Between its ribs, the lower skin of a drone's wing is too limp to keep its shape. A stiffener is needed on its inside, one on each side of the aircraft, so 80 a year.

From the datum (x aft, y outboard, z up):

- It runs from x 440, y 117.5 to x 534, y 389, the middles of the first and last rib. A third rib crosses at y 255. The ribs are 2.5 mm thick and may be notched up to 10 mm deep.
- The skin's inside lies at z 268.7, 277.6 and 285.7 at the ribs at y 117.5, 255 and 389.
- The skin is 1.2 mm ASA and reaches 60 °C in the sun; the stiffener must not pull it out of shape.
- Air pressure of 0.9 kPa acts on a strip 113 mm wide.
- Leads pass above, so it may stand at most 12 mm off the skin.

A stiffener of another material would grow differently from the skin and buckle it, so this one is ASA too, laser-cut from 2.5 mm sheet and cemented on edge.

The strip loads it with 0.0009 × 113 = 0.10 N/mm. Over 145 mm between ribs this makes about 270 N mm. At 8 mm high the stringer alone has a section modulus of 27 mm³ and sees 10 MPa, against about 40 MPa for ASA at room temperature and roughly 25 MPa at 60 °C. The skin helps further. Eight millimetres also stays within the notches and below the leads.

It is 287 mm long and ends in the middle of the first and last rib, so each end sits in a notch. The lower edge follows the skin, and the upper edge runs parallel to it. The curve touches at whichever face of the sheet is tighter, so one flat profile serves both sides when turned over.

CAD program (build123d, mm):

```python
"""Centre rear lower stringer, drawn flat: x runs outboard along it from the first rib, y is the height over the datum, and z = 0 is the middle of the sheet."""

import math
from build123d import *

RIB_T = 2.5
GLUE = 0.08  # bond line
LE_X, LE_Z, LE_SWEEP, LE_RISE = 91, 316, 26, 2.2  # leading edge, carried on to the centre line
TE_X, TE_Z, TE_SWEEP, TE_RISE = 679, 256, 13.4, 3.8  # trailing edge
THICK_ROOT, THICK_FALL = 10.7, 2  # per cent of the chord, and its fall in a metre of span
ROOT_CAMBER, WING_CAMBER, CAMBER_BLEND = (0.1, 0.85), (0.22, 0.55), 240
NOSE_BLEND = (25, -14, 70, -22, 95)  # apex radius; shift in x and its width; shift in z and its width
TAIL_BLEND = (40, 40, 85, 25, 62)
HUMP, HUMP_HALF = 23, 235  # the fuselage's back above the wing
CURL_Y, CURL = 850, (34, 1, 2, 4)  # from here the edges curve into the tip: LE x, LE z, TE x, TE z
TIP_Y = 1060
BAY_RIB_Y = 117.5
HINGE_RIB_Y = 498
SERVO_RIB_Y = 680
TIP_RIB_Y = 1005
RIB_RIM = 6
STRINGER_AT, STRINGER_H = (0.36, 0.515), 8
BOOM_Y = 400
HARDPOINT = (28, 19.05, 19.05)


def tan(degrees):
    return math.tan(math.radians(degrees))


def steps(a, b, count):
    return [a + (b - a) * k / count for k in range(count + 1)]


def closed(*edges):
    """The edges in turn, with a line across each gap."""
    ring = []
    for edge, after in zip(edges, edges[1:] + edges[:1]):
        ring += [edge] + ([Edge.make_line(edge @ 1, after @ 0)] if (edge @ 1 - after @ 0).length > 1e-4 else [])
    return Wire(ring)


def wing_edges(y):
    """Leading edge x, z and trailing edge x, z at span y."""
    def line(x, z, sweep, rise, blend):
        radius, dx, wx, dz, wz = blend
        run = math.hypot(y, radius)
        return x + run * tan(sweep) + dx * math.exp(-(y / wx) ** 2), z + run * tan(rise) + dz * math.exp(-(y / wz) ** 2)
    curl = max(0.0, (abs(y) - CURL_Y) / (TIP_Y - CURL_Y)) ** 3
    straight = line(LE_X, LE_Z, LE_SWEEP, LE_RISE, NOSE_BLEND) + line(TE_X, TE_Z, TE_SWEEP, TE_RISE, TAIL_BLEND)
    return [v + c * curl for v, c in zip(straight, CURL)]


def airfoil(s):
    """Place along the chord (in chords) and half thickness (0 to 1); s is 0 at the nose and 1 at the tail."""
    root = math.sqrt(2) * math.sin(s * math.pi / 4)
    u = root * root
    return u, 2.8 * root * (1 - u) * (1 - 0.23 * u)


def camber(y, u):
    """Height of the camber line over the chord, in chords."""
    root, wing = (scale * u * (1 - u) * (dip - u) for scale, dip in (ROOT_CAMBER, WING_CAMBER))
    return wing + (root - wing) * math.exp(-(y / CAMBER_BLEND) ** 4)


def half_thickness(y, chord):
    return chord * (THICK_ROOT - THICK_FALL * abs(y) / 1000) / 200


def mould(y, side, s):
    """x, z on the inside of the upper (side 1) or lower (-1) skin."""
    x0, z0, x1, z1 = wing_edges(y)
    u, half = airfoil(s)
    half *= half_thickness(y, x1 - x0)
    if side > 0:  # the apex runs into the pod's nose, and the back rises towards the tail cone
        half *= 1 - 0.75 * math.exp(-(y / 60) ** 2 - u / 0.05)
        half += HUMP * u ** 1.7 * (1 - u) / 0.17 * math.exp(-(y / (0.6 * HUMP_HALF)) ** 2)
    return x0 + u * (x1 - x0), z0 + u * (z1 - z0) + camber(y, u) * (x1 - x0) + side * (half + GLUE / 2)


def wing_s(x, y):
    x0, _, x1, _ = wing_edges(y)
    return math.acos(1 - min(max((x - x0) / (x1 - x0), 0), 1)) * 2 / math.pi


def wing_z(x, y, side, lift=0.0):
    """Height of a skin over x, y."""
    z = lambda a, b: mould(b, side, wing_s(a, b))[1]
    return z(x, y) + side * lift * math.hypot(1, (z(x + 0.01, y) - z(x, y)) * 100, (z(x, y + 0.01) - z(x, y)) * 100)


def rib_hole(y, u):
    """Centre and radius of a rib's lightening hole at u chords."""
    x0, _, x1, _ = wing_edges(y)
    x = x0 + u * (x1 - x0)
    top, bottom = wing_z(x, y, 1), wing_z(x, y, -1)
    return Vector(x, y, (top + bottom) / 2), min(22, math.floor((top - bottom) / 2 - RIB_RIM))


BOOM_RIB_Y = [BOOM_Y + k * (HARDPOINT[1] + RIB_T) / 2 for k in (-1, 1)]
STRINGERS = ((STRINGER_AT[0], BAY_RIB_Y, BOOM_RIB_Y[0]), (STRINGER_AT[1], BAY_RIB_Y, BOOM_RIB_Y[0]),
             (STRINGER_AT[0], HINGE_RIB_Y, TIP_RIB_Y), (STRINGER_AT[1], HINGE_RIB_Y, SERVO_RIB_Y))


def stringer_plane(k):
    """Upright plane of a stringer: its x runs outboard from the first rib, its y up. Also the stringer's length."""
    u, *spans = STRINGERS[k]
    a, b = (Vector(rib_hole(y, u)[0].X, y, 0) for y in spans)
    return Plane(a, x_dir=b - a, z_dir=(b - a).cross(Vector(0, 0, 1))), (b - a).length


def stringer_edge(k, side, along):
    """Height of the edge that is bonded to the skin."""
    faces = (stringer_plane(k)[0].from_local_coords((along, 0, w)) for w in (-RIB_T / 2, RIB_T / 2))
    return side * min(side * wing_z(p.X, p.Y, side, -GLUE) for p in faces)


k = 1
side = -1

edge = [(a, stringer_edge(k, side, a)) for a in steps(0, stringer_plane(k)[1], 16)]
with BuildPart() as piece:
    with BuildSketch():
        add(Face(closed(Edge.make_spline([(a, z - side * STRINGER_H) for a, z in edge]), Edge.make_spline(edge[::-1]))))
    extrude(amount=RIB_T / 2, both=True)

result = piece.part
```
